Air leaves a motor's rear bracket through eight openings round its edge. This housing gathers it for a fan behind, and carries that fan in its cover.
- Datum: the bracket's face, z rearward. It is 260 mm across flats 152 mm wide, with M5 threads at (±118, ±30). Air comes out beyond radius 120. In the middle a 224 mm cover stands 5 mm high. Round it, on 262 mm and on the diagonals, stand the heads of four M10 tie bolts, 16 mm wide and 10 mm high.
- At z = 85, the fan's cover: four M5 screws on 274 mm, on the diagonals. Its shell must be centred; its inside lies 127 mm from the axis at each flat.
- Also at z = 85, the fan's inlet: four M4 screws on 170 mm, on the axes; its mouth is 142 mm wide.
- Cable grommets for 20 mm holes in a 3 mm wall: rear at (98, 56), side at (130, 56, 24).
- Fan 1.5 kg; coolant mist; 3,000 a year.

A thin, deep shell with many bosses, wanted 3,000 times a year, is a die casting. It has 3 mm walls and 1 degree of draft, and carries on the bracket's outline.

It is open at the front, so all eight air streams meet in one room and leave through a 150 mm opening, just wider than the inlet's mouth.

The M5 screws into the bracket sit at the bottom of four deep wells, cored from the rear, with 3 mm of floor under their heads. They are reached by a long key before the fan's cover goes on, and no flange stands outside the body.

Bosses 6 mm deep on the inside of the rear wall give the M5 and M4 screws 9 mm of thread. Four low lips, 2.5 mm high, centre the cover's shell with 0.3 mm of play. The grommet hole in the rear wall is cored; the one in the side lies across the die's pull, so it is milled.

CAD program (CadQuery, mm):

```python
"""Fan housing."""

import math
import cadquery as cq

BODY = 260  # across flats
BODY_FLAT = 152  # width of each flat
BODY_EDGE_R = 15
DRAFT = 1
HOUSING_LENGTH = 85
HOUSING_SCREWS = [(x, y) for x in (-118, 118) for y in (-30, 30)]
WALL = 3
WELL_D, WELL_FLOOR, HOUSING_BOSS = 13, 3, 6
INLET_OPENING = 150
INLET_CIRCLE = 170
COVER_CIRCLE = 274
GROMMET_HOLE = 20
GROMMET_Y, GROMMET_Z = 56, 24
FAN_CABLE_X = 98
CLEAR = {3: 3.4, 4: 4.5, 5: 5.5, 6: 6.6, 8: 9}
SLOPE = math.tan(math.radians(DRAFT))


def body_profile(inset=0):
    a, b, r = BODY / 2 - inset, BODY_FLAT / 2 - inset * math.tan(math.pi / 8), BODY_EDGE_R - inset
    points = [(a, b), (b, a), (-b, a), (-a, b), (-a, -b), (-b, -a), (b, -a), (a, -b)]
    return cq.Sketch().polygon(points + points[:1]).vertices().fillet(r)


def cored_hole(places, z, d, deep, draft=5):
    """Cast holes of diameter d, which widen up from height z."""
    cone = cq.Solid.makeCone(d / 2, d / 2 + deep * math.tan(math.radians(draft)), deep)
    return (
        cq.Workplane("XY", origin=(0, 0, z))
        .pushPoints(places)
        .eachpoint(lambda loc: cone.moved(loc), True)
    )


def housing_room():
    """The hollow of the fan housing, round its screw wells and bosses."""
    floor = HOUSING_LENGTH - WALL
    well_width = WELL_D + 2 * WALL + 2 * floor * SLOPE - 1
    top = cq.Workplane("XY", origin=(0, 0, floor))
    wells = (
        top.pushPoints([(x + math.copysign(10, x), y) for x, y in HOUSING_SCREWS])
        .slot2D(20 + well_width, well_width)
        .extrude(-floor, taper=DRAFT)
    )
    cover_bosses = (
        cq.Workplane("XY", origin=(0, 0, floor))
        .polarArray(COVER_CIRCLE / 2 + 4, 45, 360, 4)
        .slot2D(8 + 11, 11)
        .extrude(-HOUSING_BOSS, taper=3)
    )
    inlet_bosses = (
        cq.Workplane("XY", origin=(0, 0, floor))
        .polarArray(INLET_CIRCLE / 2, 0, 360, 4)
        .circle(4.5)
        .extrude(-HOUSING_BOSS, taper=3)
    )
    return (
        cq.Workplane("XY")
        .placeSketch(body_profile(WALL))
        .extrude(floor, taper=DRAFT)
        .faces(">Z")
        .edges()
        .fillet(2)
        .cut(wells)
        .cut(cover_bosses)
        .cut(inlet_bosses)
    )


def fan_housing_casting():
    lip = BODY / 2 - WALL - 0.3
    # four lips that centre the cover
    lips = (
        cq.Workplane("XY", origin=(0, 0, HOUSING_LENGTH))
        .polarArray(lip - WALL / 2, 0, 360, 4)
        .rect(WALL, 36)
        .extrude(2.5, taper=6)
    )
    return (
        cq.Workplane("XY")
        .placeSketch(body_profile())
        .extrude(HOUSING_LENGTH, taper=DRAFT)
        .cut(housing_room())
        .cut(cored_hole(HOUSING_SCREWS, 0, CLEAR[5], WELL_FLOOR))
        .cut(cored_hole(HOUSING_SCREWS, WELL_FLOOR, WELL_D - 1, HOUSING_LENGTH - WELL_FLOOR, 1.1))
        .cut(cored_hole([(0, 0)], HOUSING_LENGTH - WALL, INLET_OPENING, WALL))
        .cut(cored_hole([(FAN_CABLE_X, GROMMET_Y)], HOUSING_LENGTH - WALL, GROMMET_HOLE, WALL))
        .union(lips)
    )


cover_holes = (
    cq.Workplane("XY", origin=(0, 0, HOUSING_LENGTH))
    .polarArray(COVER_CIRCLE / 2, 45, 360, 4)
    .circle(5 / 2)  # M5
    .extrude(-(WALL + HOUSING_BOSS))
)
inlet_holes = (
    cq.Workplane("XY", origin=(0, 0, HOUSING_LENGTH))
    .polarArray(INLET_CIRCLE / 2, 0, 360, 4)
    .circle(4 / 2)  # M4
    .extrude(-(WALL + HOUSING_BOSS))
)
grommet_hole = (
    cq.Workplane("YZ", origin=(BODY / 2, GROMMET_Y, GROMMET_Z))
    .circle(GROMMET_HOLE / 2)
    .extrude(-6)
)

result = fan_housing_casting().cut(cover_holes).cut(inlet_holes).cut(grommet_hole)
```
